Part of the tool's half of a robot tool changer: a ring in which the robot's lock pin catches. Heights count down from the lock plate's lower edge.

- Above: the lock plate, Ø63, with a Ø58 recess 1.5 mm deep. A sprung clamp plate in it rests on this ring when the tool is parked.
- Below: the gripper body, Ø63, its face at 15, with a Ø40 recess 2.5 mm deep.
- Four M4 screws on Ø50, the first 45° from the locked pin, and one Ø3 dowel, 26 mm from the axis and 115° clockwise from the pin, join all three.
- Inside: the robot's bayonet, Ø36, enters from above and turns 90°. Its Ø8 lock pin stands out to a radius of 21.5 mm when locked, can be pushed back by 3.7 mm from there, and ends at height 7.5. Free, it stands out 0.3 mm further. Its nose tapers by 8° a side to Ø6.3 at the tip, which has a 0.5 mm chamfer.
- Outside: a peg on the tool stand must reach the pin, push it back, and hold the ring while the robot twists the bayonet free.

The load twists the joint with up to 7 N m. Steam, daily changes. 600 a year.

The pin has to be pushed in by the ring itself, held without play, and freed from outside. One radial hole and one cone do all three.

The cone at the top opens from Ø36.2 to Ø44.2 over 8 mm. Its mouth, 22.1 mm in radius, is wider than the free pin's 21.8 mm, so the entering pin slides down it and is pressed back. After the quarter turn it springs into a hole with the same 8° taper and wedges there. At 7 N m it bears with about 7 / 0.02 = 350 N, some 18 MPa on the 2.9 mm between the ring's bore and the pin's chamfer.

From outside the hole starts as Ø8, 7 mm deep, to take the stand's peg, and goes on as Ø6.2 to the pin's nose.

Pilots of Ø58 above and Ø40 below centre the neighbours. The outer shoulder lies 0.1 mm low, so the lock plate seats on the upper pilot alone.

A pin wedging daily would wear aluminium. 303 stainless resists the steam and turns easily.

CAD program (CadQuery, mm):

```python
"""Dock ring."""

import math
import cadquery as cq

THREADS = {2: (0.4, 1.6, 2.4), 2.5: (0.45, 2.05, 2.9), 3: (0.5, 2.5, 3.4), 4: (0.7, 3.3, 4.5), 5: (0.8, 4.2, 5.5), 6: (1, 5, 6.6)}
PLAY = 0.02  # off the radius of both pilots
PIN_GRIP = 0.02  # holes for pressed pins are reamed so much under size
EDGE = 0.3
TOOL_R = 31.5
TOOL_SCREWS = (45, 135, 225, 315)
TOOL_SCREW_R = 25
DOCK_RING = 15
PILOT_R = 20
PILOT = 2
DOCK_PILOT_R, DOCK_PILOT, DOCK_GAP = 29, 1.5, 0.1  # the lock plate is centred and seated on the dock ring's pilot, with its skirt clear
DOCK_DOWEL = (3, 24)
DOCK_DOWEL_R = 26
DOCK_DOWEL_AT = 65
LUG_R = 18
DOCK_HOLE, DOCK_MOUTH = 8, 7
DOCK_LEAD = 8  # of the dock ring's cone, which doesn't lock the pin at a friction under 0.45
LOCK_TAPER = 8
LOCK_SEAT = 4
LOCK_SEAT_D = 6.2


def polar(r, angle):
    return r * math.cos(math.radians(angle)), r * math.sin(math.radians(angle))


def circle_of(r, angles):
    return [polar(r, a) for a in angles]


def on_taper(z):
    """A point of the cone that lock pin and seat share."""
    return LOCK_SEAT_D / 2 + (LOCK_SEAT - z) * math.tan(math.radians(LOCK_TAPER)), z


def dock_ring_section():
    """Its wide lead-in pushes the lock pin back as the bayonet enters."""
    bore_r, end = LUG_R + 0.1, -DOCK_RING - PILOT
    return [(bore_r + LOCK_SEAT, DOCK_PILOT), (DOCK_PILOT_R - PLAY, DOCK_PILOT), (DOCK_PILOT_R - PLAY, -DOCK_GAP), (TOOL_R, -DOCK_GAP), (TOOL_R, -DOCK_RING),
            (PILOT_R - PLAY, -DOCK_RING), (PILOT_R - PLAY, end), (bore_r, end), (bore_r, DOCK_PILOT - DOCK_LEAD)]


DOCK_HOLE_AT = cq.Plane(origin=(-TOOL_R, 0, -DOCK_RING / 2), xDir=(0, 0, 1), normal=(-1, 0, 0))  # the peg of the station's tool stand pushes the lock pin back and holds the tool while the robot's wrist twists

outermost = cq.selectors.RadiusNthSelector(-1)
piece = (
    cq.Workplane("XZ")
    .polyline(dock_ring_section())
    .close()
    .revolve(360, (0, 0), (0, 1))
    .edges("%CIRCLE").edges(outermost).chamfer(EDGE)
    .faces(">Z").edges(outermost).chamfer(EDGE)
    .faces("<Z").edges(outermost).chamfer(EDGE)
)

top = cq.Workplane("XY", origin=(0, 0, DOCK_PILOT))
piece = (
    piece.copyWorkplane(top)
    .pushPoints(circle_of(TOOL_SCREW_R, TOOL_SCREWS))
    .hole(THREADS[4][2], DOCK_RING + DOCK_PILOT)
    .copyWorkplane(top)
    .pushPoints(circle_of(DOCK_DOWEL_R, [DOCK_DOWEL_AT]))
    .hole(DOCK_DOWEL[0] - PIN_GRIP, DOCK_RING + DOCK_PILOT)
    .copyWorkplane(cq.Workplane(DOCK_HOLE_AT))
    .pushPoints([(0, 0)])
    .cboreHole(LOCK_SEAT_D, DOCK_HOLE, DOCK_MOUTH, TOOL_R)
)

seat = cq.Solid.makeCone(
    LOCK_SEAT_D / 2, on_taper(-1)[0], LOCK_SEAT + 1,
    pnt=cq.Vector(-LUG_R - LOCK_SEAT, 0, -DOCK_RING / 2), dir=cq.Vector(1, 0, 0),
)

result = piece.cut(cq.Workplane(obj=seat))
```
